A carbon propeller is screwed straight onto a motor's rotating hub. Small screw heads would bite into the laminate, so a part is needed between heads and propeller.

- Propeller hub: 30 mm in diameter, 7 mm thick, with a 10 mm centre bore.
- Four M3 button-head screws on a 20 mm circle; heads 5.7 mm across.
- The motor's threads are 6.2 mm deep, and stock screws are 14 mm long. At least 4.5 mm must engage.
- Each propeller pulls with about 57 N and takes up to 2.4 N m, at up to 3,900 rpm.
- It must be balanced by its shape and light, and survive rain and repeated removal.
- Number needed: 1,200 a year.

A flat ring under all four heads spreads their force. The heads alone would press on about 70 mm² of laminate; this ring presses on about 500 mm².

It is laser cut from 2 mm 7075 sheet, tumbled to remove the burr and anodised. The thickness follows from the screws: 14 - 7 - 2 = 5 mm in the thread, which engages enough and doesn't bottom at 6.2 mm.

The ring is 28 mm across, 1 mm inside the hub's edge all round, and its bore matches the hub's 10 mm. Four 3.4 mm holes leave 2.3 mm of metal outside them, and the heads lie fully on the face. Every feature repeats at 90°, so the ring is balanced as cut and fits either way up.

CAD program (OpenSCAD, mm):

```openscad
// Propeller washer.

$fn = 96;

CORNERS = [[1, 1], [-1, 1], [-1, -1], [1, -1]];
CLEAR_3 = 3.4;

PROP_PCD = 20;
PROP_PILOT = 10;
PROP_HOLES = four(PROP_PCD / 2 * cos(45), PROP_PCD / 2 * sin(45));
WASHER_D = 28;
WASHER_T = 2;

function four(x, y) = [for (s = CORNERS) [s[0] * x, s[1] * y]];

linear_extrude(WASHER_T)
    difference() {
        circle(d = WASHER_D);
        circle(d = PROP_PILOT);
        for (p = PROP_HOLES)
            translate(p) circle(d = CLEAR_3);
    }
```
